Inside each leg of a walking toy, one part does the work while the shells round it give the shape. Design that part. The datum is the hip axis.

- Hip: turns on a fixed 6 mm steel rod. There is room for 16 mm of length along it, but the rod ends 1.3 mm short of the outer end.
- Drive: an eccentric 7 mm across, of 2.5 mm throw, turns about an axis 4 mm ahead and 21.7 mm above. Only 3 mm of its length is usable, centred on the hip bearing. It must rock the leg 6.5° each way.
- Ankle: a 3 mm steel pin, 112 mm below, with 3.4 mm of its length free.
- Shells: two 4.6 mm pegs, 31 and 87 mm below.
- A parallel link, 4.6 mm wide, moves in the same plane 11 mm ahead.
- Worst load: 30 N at the ankle, sideways or fore and aft.
- 200,000 a year.

Sideways load decides this part, because the usable thickness at the drive and the ankle is only about 3 mm. I use PA6 with 30% glass, moulded. The weakest section is at the lower peg's eye: 30 × 25 / 8.85 = 85 MPa, which unfilled nylon would not stand.

Higher up the moment grows, so both edges carry ribs on both faces. They stand 4.7 mm from the middle plane at the hip, 4 mm at 30 to 50 mm below, and fade out near 76 mm. At the upper peg this gives 30 × 81 / 50 = 49 MPa.

The hip bearing is a 16 mm long hub, of which the rod fills 14.7 mm, so the leg cannot wobble much on its rod. Above it the head has a slot 7.2 mm wide. It lets the eccentric move up and down by 2.7 mm each way, a little more than its throw, and passes on only the rocking. The shank's widest place beside the link is 6.2 mm from the centre line, leaving 2.4 mm at full swing.

The model, in CadQuery:

```python
"""Leg lever. Drawn about the hip. The crank's eccentric runs in the slot of its head; its edges are ribbed on both faces."""

import math
import cadquery as cq

DRAFT = math.tan(math.radians(0.8))  # bosses, ribs and bores


def polar(radius, angle, about=(0, 0)):
    return about[0] + radius * math.cos(math.radians(angle)), about[1] + radius * math.sin(math.radians(angle))


def bearing(a, b):
    return math.degrees(math.atan2(b[1] - a[1], b[0] - a[0]))


def symmetric(half):
    return [*half, *((-p[0], *p[1:]) for p in half[::-1] if p[0])]


LEG = 112
HIP = (7, 135)
LEVER_T = 3
LEVER_RIBS = [(0, 4.7), (-30, 4), (-50, 4), (-81, 1)]
LEVER_PEGS, LEVER_PEG_D = [(HIP[0], 104), (HIP[0], 48)], 4.6
ANKLE_PIN_D = 3
HIP_ROD_D = 6
LEG_CRANK = (3, 156.7)
LEG_THROW = 2.5
ECCENTRIC_D = 7
LEG_TURN = bearing(HIP, LEG_CRANK)  # mid stroke: the legs stand side by side
HUB_HALF = 8


def outline(corners, inset=0.0):
    """A closed polygon through anticlockwise corners (x, y) or (x, y, radius), moved inward by inset."""
    spots, turns = [cq.Vector(c[0], c[1], 0) for c in corners], []
    for k, c in enumerate(corners):
        a = (spots[k] - spots[k - 1]).normalized()
        b = (spots[(k + 1) % len(spots)] - spots[k]).normalized()
        bend = math.atan2(a.cross(b).z, a.dot(b))
        mitre = cq.Vector(-a.y - b.y, a.x + b.x, 0) * (1 / (1 + a.dot(b)))
        tip = spots[k] + mitre * inset
        if len(c) > 2:
            r = c[2] - math.copysign(1, bend) * inset
            back = r * math.tan(abs(bend) / 2)
            middle = tip + (b - a).normalized() * (r * (1 / math.cos(bend / 2) - 1))
            turns.append((tip - a * back, middle, tip + b * back))
        else:
            turns.append((tip,))
    edges = []
    for here, there in zip(turns, [*turns[1:], turns[0]]):
        if len(here) > 1:
            edges.append(cq.Edge.makeThreePointArc(*here))
        edges.append(cq.Edge.makeLine(here[-1], there[0]))
    return cq.Wire.assembleEdges(edges)


def slab(corners, z0, z1, inset=0.0, draft=DRAFT):
    """An outline extruded from z0 to z1. It narrows on the way by draft."""
    wires = [outline(corners, inset + draft * abs(z - z0)).moved(cq.Location(cq.Vector(0, 0, z))) for z in (z0, z1)]
    return cq.Workplane(obj=cq.Solid.makeLoft(wires, True))


def turned(profile, at=(0, 0)):
    """A profile (r, z) revolved about Z."""
    return cq.Workplane("XZ", origin=(at[0], at[1], 0)).polyline(profile).close().revolve(360, (0, 0), (0, 1))


def bore(d, z0, z1, lead=0.25, at=(0, 0)):
    """A straight bore with a lead-in at both ends."""
    return turned([(0, z0), (d / 2 + lead, z0), (d / 2, z0 + lead), (d / 2, z1 - lead), (d / 2 + lead, z1), (0, z1)], at)


def rod_hub(d, wall):
    half = [(d / 2 + wall, LEVER_T / 2), (d / 2 + wall - 0.1, HUB_HALF), (d / 2 + 0.4, HUB_HALF), (d / 2 + 0.13, HUB_HALF - 0.3)]
    return turned([*half, (d / 2 + 0.07, 0), *((r, -z) for r, z in half[::-1])])


reach, slot = math.dist(HIP, LEG_CRANK), ECCENTRIC_D / 2 + 0.1
pegs, end = [(0, z - HIP[1]) for _, z in LEVER_PEGS], LEVER_RIBS[-1][0]
eye = pegs[0][1]
shank = symmetric([(4.5, end), (4.5, eye - 9, 8), (6.2, eye - 3, 8), (6.2, eye + 3, 8), (4.5, eye + 9, 8), (4.5, -2)])
taper = cq.Workplane("YZ").polyline([*LEVER_RIBS, (end, 0), (0, 0)]).close().extrude(8, both=True)
ribs = slab(shank, 0, 5).cut(slab(shank, LEVER_T / 2, 6, 2.3, -DRAFT)).intersect(taper)

# the neck runs tangent to the hip boss and the near end of the head
hip_r, head_r = HIP_ROD_D / 2 + 2.1, slot + 2.7
head = polar(reach - LEG_THROW, LEG_TURN)
tilt = math.degrees(math.acos((hip_r - head_r) / (reach - LEG_THROW)))
neck = (
    cq.Workplane("XY")
    .moveTo(*polar(hip_r, LEG_TURN + tilt))
    .threePointArc(polar(hip_r, LEG_TURN + 180), polar(hip_r, LEG_TURN - tilt))
    .lineTo(*polar(head_r, LEG_TURN - tilt, head))
    .threePointArc(polar(head_r, LEG_TURN, head), polar(head_r, LEG_TURN + tilt, head))
    .close()
    .extrude(LEVER_T / 2, both=True)
)
head_plane = cq.Workplane("XY", origin=(*polar(reach, LEG_TURN), 0))

lever = (
    cq.Workplane("XY")
    .center(0, -LEG / 2)
    .slot2D(LEG + 8, 8, 90)
    .extrude(LEVER_T / 2, both=True)
    .union(neck)
    .union(head_plane.slot2D(2 * LEG_THROW + 2 * slot + 5.6, 2 * slot + 5.6, LEG_TURN).extrude(LEVER_T / 2, both=True))
    .union(cq.Workplane("XY").pushPoints(pegs).circle(5.3).extrude(LEVER_T / 2, both=True))
    .cut(head_plane.slot2D(2 * (LEG_THROW + 0.2) + 2 * slot, 2 * slot, LEG_TURN).extrude(LEVER_T, both=True))
    .union(ribs)
    .union(ribs.mirror("XY"))
    .cut(cq.Workplane("XY").circle(HIP_ROD_D / 2 + 1).extrude(6, both=True))
    .cut(cq.Workplane("XY").pushPoints(pegs).circle((LEVER_PEG_D + 0.1) / 2).extrude(2, both=True))
    .union(rod_hub(HIP_ROD_D, 2))
    .cut(bore(ANKLE_PIN_D + 0.15, -LEVER_T / 2, LEVER_T / 2, at=(0, -LEG)))
)

result = lever
```
